We need a lid for the cabinet-air space of an outdoor air conditioner. The evaporator is lowered in from above, so the lid goes on after it. Sizes are from the unit's centreline (x), front (y) and underside (z).

The side walls' inner faces are at x = ±101, and the partition's rear face is at y = 51; all of them reach at least z = 376. The rear panel has a top flange whose underside is at z = 376.5. Its inner face is at y = 121.8, and the upper bar of its 3 mm seal, z = 361 to 375, must close to 2.0 against the lid.

Three M4 screws come through the partition from the front at z = 363, x = -56, 24 and 86. They hold the upper ends of the condenser and a fan plate, together under 1 kg, and should find their thread in the lid. Lorry travel gives 5 g. Rain must not get in (IP55). Yearly need: 3,000.

The lid closes the box after the evaporator is in, backs the top of the panel seal and takes three screws from the front. It is 1 mm galvanised steel, laser cut and bent, with a flange down on each side.

- **Front:** this flange lies behind the partition and has 5.4 mm holes for M4 clinch nuts. The same screws then clamp condenser or fan plate, partition and lid together. They share at most 1 x 9.81 x 5 = 49 N of shear. The flange reaches down to z = 354.5; if it ended at 361 like the others, its edge would cut into the nut holes, which start at 360.3.
- **Rear:** its face is at y = 119.8, which leaves the seal 2.0.
- **Sides:** they fit inside the walls and are riveted from outside through 3.3 mm holes.

The flanges stop short of each other at the corners, so that each bends freely. Silicone closes those gaps against rain.

CAD program (build123d, mm):

```python
"""Roof."""

from build123d import *

T, THICK, BEND_R = 1.0, 1.2, 1.2
LIP = 15
CLINCH = 5.4
RIVET_HOLE = 3.3
ROOF = 376
UPPER_Y = 50
FRAME_Y = 119.8
WALL_X = 101
OPEN_TOP = 361
SIDES = (-1, 1)
COND_X = -16
COND_Z = 274
RAIL_T = 2
EAR_X, EAR_Z = 40, 89
LEFT = (-1, 0, 0)
FRONT = (0, -1, 0)
BACK = (0, 1, 0)


def seat(x, y, z, facing):
    """The place of a fastener or unit that stands on a face."""
    return Plane((x, y, z), x_dir=BACK if facing[0] else LEFT, z_dir=facing).location


TOP_EARS, LOW_EARS = ([seat(COND_X + s * EAR_X, UPPER_Y - RAIL_T, COND_Z + z, FRONT) for s in SIDES] for z in (EAR_Z, -EAR_Z))
PLATE_EAR = [seat(86, UPPER_Y - THICK, COND_Z + EAR_Z, FRONT)]
ROOF_RIVETS = [seat(s * (WALL_X + T), y, ROOF - 8.5, (s, 0, 0)) for s in SIDES for y in (65, 105)]


def folded(plane, points, t, start, end, r=BEND_R):
    """Sheet bent along a middle line, from start to end along the plane's normal."""
    points = [Vector(p) for p in points]
    legs = [(b - a).normalized() for a, b in zip(points, points[1:])]
    shifts = [Vector(-v.Y, v.X) * t / 2 for v in (legs[0], *[(a + b) / (1 + a.dot(b)) for a, b in zip(legs, legs[1:])], legs[-1])]
    with BuildPart() as strip:
        with BuildSketch(plane.offset(start)):
            Polygon(*[p + s for p, s in zip(points, shifts)], *[p - s for p, s in zip(points, shifts)][::-1], align=None)
            for corner, a, b in zip(points[1:], legs, legs[1:]):
                fillet(vertices().sort_by_distance(corner + b - a)[0], r)
                fillet(vertices().sort_by_distance(corner - b + a)[0], r + t)
        extrude(amount=end - start)
    return strip.part


def channel(a, b, web, tip):
    """The middle line of a U, whose web runs from a to b."""
    return [(a, tip), (a, web), (b, web), (b, tip)]


def pierce(seats, d, depth=8):
    with Locations(*seats):
        Cylinder(d / 2, depth, mode=Mode.SUBTRACT)


front, rear, top, side = UPPER_Y + 1.5 * T, FRAME_Y - T / 2, ROOF - T / 2, WALL_X - T / 2
with BuildPart() as roof:
    add(folded(Plane.YZ, [(front, OPEN_TOP - 6.5), (front, top), (rear, top), (rear, OPEN_TOP)], T, 3.5 - WALL_X, WALL_X - 3.5))
    add(folded(Plane.XZ, channel(-side, side, top, ROOF - LIP), T, 3 - rear, -3 - front))
    pierce(TOP_EARS + PLATE_EAR, CLINCH)
    pierce(ROOF_RIVETS, RIVET_HOLE)

result = roof.part
```
